When an exercise glove opens a weak hand, an air bellows on the back pulls the thumb straight. This part goes under the thumb's tip and lifts it.

- Thumb up to 65 mm round; it must slide in without help from its own muscles.
- Joined to the underside of a back panel 2 mm thick and 30 mm wide. The panel is straight for 33 mm from its joint seam, then ends in a half circle of 15 mm radius.
- The join runs 2.5 mm inside the panel's edge.
- Pull of 10 N from the back, several times a minute.
- Worn against the skin for up to 2 hours.
- The thumb must still feel and grip a glass.

We need 20,000 a year.

A flat piece sewn to a flat panel would pucker round the tip, so I shape 1.5 mm fabric on a heated finger form. It becomes a trough with a round toe and a flat rim that follows the panel's edge.

The rim turns outward, 6 mm from the inside face to the edge. The stitches then land 3.5 mm outside the trough's inner face, and the machine sews on a flat.

Inside, the trough is 18 mm wide and 17.5 mm deep with round lower corners. Once the thumb opens it out to the stitches, the girth is 25 mm across the back plus about 51 mm round the palm side. That is 76 mm for a 65 mm thumb, before the cloth stretches.

The stitch line is 2 × 33 + π × 12.5 = 105 mm long, so 10 N puts only 0.1 N/mm on it.

The part in build123d (millimetres):

```python
"""Thumb pocket. The palm side of a fingertip, sewn through its allowance round the edge of the tip panel. A finger opens it
out to the stitches, to a girth of 59 to 62 mm (the thumb 76) before the cloth stretches.
y runs from the joint seam toward the tip. z = 0 is the upper face of the 2 mm back panel, so the rim meets its underside at z = -2."""

from build123d import *

CLOTH, PALM_CLOTH = 2, 1.5  # neoprene foam faced with stretch polyester
THUMB_ROLL = 50
FOLD = Pos(-31, -24) * Rot(0, 0, 20)  # y runs along the fold between the back and the thumb's flank
FLANK = FOLD * Rot(0, -THUMB_ROLL, 0)
PITCH = 13.5  # from clip to clip
DIGITS = {
    "Thumb": dict(plane=FLANK, base=(-10.5, 45.5), heading=-7, bows=(1, 1, 1, 1, 1, 0), hinges=4, curl=110, width=30, depth=21, reach=16),
    "Index": dict(plane=Location(), base=(-30.5, 53.5), heading=8, bows=(0, 0, 0, 0, 0, 0, 0), hinges=6, curl=190, width=26, depth=17, reach=20),
    "Middle": dict(plane=Location(), base=(-6.5, 63.5), heading=-1.5, bows=(0, 0, -1, -1, 0, 0, 0), hinges=6, curl=190, width=25, depth=17, reach=22),
    "Ring": dict(plane=Location(), base=(15, 52.5), heading=-15, bows=(1, 0, -1, -1, 0, 0, 0), hinges=6, curl=190, width=25, depth=17, reach=18),
    "Little": dict(plane=Location(), base=(32.5, 46.5), heading=-17, bows=(0, 0, -1, -1, 0, 0), hinges=6, curl=170, width=24, depth=17, reach=16),
}
FINGERS = ("Index", "Middle", "Ring", "Little")
SEAM = 5  # a finger's seams lie this far past their clips, the thumb's as far before
ALLOWANCE = 6  # of sleeves and pockets, flat under the back's edge


def seam(digit):
    return SEAM if digit in FINGERS else -SEAM


def tip_straight(digit):
    """From the last seam to the centre of the round end."""
    return 2 * PITCH - seam(digit) + DIGITS[digit]["reach"] - DIGITS[digit]["width"] / 2


def belly(digit, inset=0):
    """Half the outline of a finger's palm side with its seam allowance turned outward, inset from the cloth's outside."""
    edge, ledge = DIGITS[digit]["width"] / 2 - inset, inset - CLOTH - PALM_CLOTH
    half = edge - ALLOWANCE + PALM_CLOTH
    with BuildSketch(mode=Mode.PRIVATE) as section:
        Rectangle(half, DIGITS[digit]["depth"] - inset, align=(Align.MIN, Align.MAX))
        Rectangle(edge, -ledge, align=(Align.MIN, Align.MAX))
        for corner, radius in (((half, inset - DIGITS[digit]["depth"]), half - 1), ((half, ledge), 0.5 + inset), ((edge, ledge), PALM_CLOTH - inset)):
            if radius:
                fillet(section.vertices().sort_by_distance(corner)[0], radius)
    return section.sketch.face()


def palm_section(digit):
    with BuildSketch(mode=Mode.PRIVATE) as section:
        add(belly(digit))
        add(belly(digit, PALM_CLOTH), mode=Mode.SUBTRACT)
        Rectangle(DIGITS[digit]["width"], 2 * CLOTH, mode=Mode.SUBTRACT)
    return section.sketch.face()


def add_trough(section, length, toe):
    """Half a section and its mirror image along y, closed by a round toe or open at both ends."""
    side = Plane.XZ.offset(-length) * section
    extrude([side, side.mirror(Plane.YZ)], amount=length, dir=(0, -1, 0))
    if toe:
        revolve(side, axis=Axis((0, length, 0), (0, 0, 1)), revolution_arc=180)


digit = "Thumb"

with BuildPart() as pocket:
    add_trough(palm_section(digit), tip_straight(digit), toe=True)

result = pocket.part
```
